Two sanding tools hang on a steel post, a 100 x 100 x 4 mm tube, that must come off the floor for service. Under it is a welded pad, 200 x 240 mm and 15 mm thick, with four M12 threads at 75 mm either side of the centre across and 95 mm fore and aft. The tools overhang to the front. A sanding force of up to 100 N acts 1,250 mm above the foot in any horizontal direction; with the tools' weight that makes about 170 N m. Design the foot of the post, two per machine, 60 a year.

The post must not rock, because any tilt at the foot is magnified at the tool. I use a 12 mm S235 plate, laser cut to the pad's 200 x 240 mm outline with 10 mm corners, and weld the tube to its middle.

Four 13.5 mm holes match the pad's threads. Even across the narrow side the load on one screw is only 170 / 0.15 / 2 = 570 N, far below an M12's preload, so the joint stays shut. The screws sit just 25 mm outside the tube's faces across and 45 mm fore and aft, which keeps the plate's free arms short and stiff.

An M12 head clears the tube's corner by about 45 mm, enough for the weld and a key. A 25 mm screw goes through the plate and 13 mm into the pad.

The model, in CadQuery:

```python
"""Post foot."""

import cadquery as cq

CLEAR = {2: 2.4, 3: 3.4, 4: 4.5, 5: 5.5, 6: 6.6, 8: 9, 10: 11, 12: 13.5, 16: 17.5}
POST_PAD = (200, 240)
POST_BOLTS = (150, 190)
POST_PLATE_T = 12

t = POST_PLATE_T
hole = CLEAR[12]

result = (
    cq.Workplane("XY")
    .box(*POST_PAD, t, centered=(True, True, False))
    .edges("|Z")
    .fillet(10)
    .faces(">Z")
    .workplane(origin=(0, 0, t))
    .rarray(*POST_BOLTS, 2, 2)
    .hole(hole)
)
```
